Two small cameras on a drone's flank measure distance together, so they must keep pointing the same way. Design the piece that joins them. The cameras are 120 mm apart. Each is 12 mm square, weighs 2.5 g and has a 5.94 mm spigot, 1.2 mm long, in the middle of its back, where its lead also comes out. Halfway between them sits a range sensor, 22 x 10 mm, with its lead at the middle of its back; this sensor is bonded to the plastic shell and is the only firm support. A closed-cell foam sleeve, 11.2 mm outside, seals each camera's 8 mm barrel in a 10.2 mm hole in the shell. The shell warps in the sun, and this must not reach the cameras. Under 3 g neither camera may tilt by more than 0.02 degrees. 40,000 a year, two per aircraft.

Held firmly only at its middle, the bar need not follow a warping shell, but each camera then sits on a 60 mm cantilever. Stiffness decides the section. A 12 mm wide channel, 4 mm high with 1.2 mm walls, has a second moment of about 24 mm⁴, against 1.7 for a flat strip of the same thickness. At 3 g a 2.5 g camera and the bar's own weight tilt the end by under 0.01 degrees.

The foam sleeves still pass on some of the shell's warp, and 0.3 N along a camera's axis tilts it by nearly 0.02 degrees. Across the bar 0.15 N does as much, because it acts on the barrel some 10 mm ahead of the web and an open channel twists easily (0.15 x 10 x 60 / (26,000 x 10.1) rad). Before the foam is ordered, its push must be measured in both directions with the shell at its hottest; if either is above 0.1 N, which leaves room for the tilt at 3 g, the sleeve must be softer or looser.

The section is constant, so I saw 6063-T6 extrusion to 132 mm, which gives each 12 mm camera a full seat. The web is flat on the camera side and the flanges point backward, out of the way.

Three 6 mm holes are drilled in one jig. The outer two, 120 mm apart, locate the spigots with 0.06 mm of play before bonding; the middle one passes the range sensor's lead. Tumbling takes off the burrs.

CAD program (OpenSCAD, mm):

```openscad
// Side stereo bar.

$fn = 96;

SIDE_BASE = 120;
BAR_W = 12;
BAR_H = 4;
BAR_T = 1.2;
BAR_HOLE = 6;
eps = 0.01;

module bar_section() {
    difference() {
        translate([-BAR_W / 2, BAR_T - BAR_H])
            square([BAR_W, BAR_H]);
        translate([-BAR_W / 2 + BAR_T, BAR_T - BAR_H - eps])
            square([BAR_W - 2 * BAR_T, BAR_H - BAR_T + eps]);
    }
}

module bar_holes(base) {
    for (x = [-base / 2, 0, base / 2])
        translate([x, 0, -eps])
            cylinder(d = BAR_HOLE, h = BAR_T + 2 * eps);
}

module channel(base) {
    difference() {
        rotate([90, 0, 90])
            linear_extrude(base + BAR_W, center = true)
                bar_section();
        bar_holes(base);
    }
}

channel(SIDE_BASE);
```
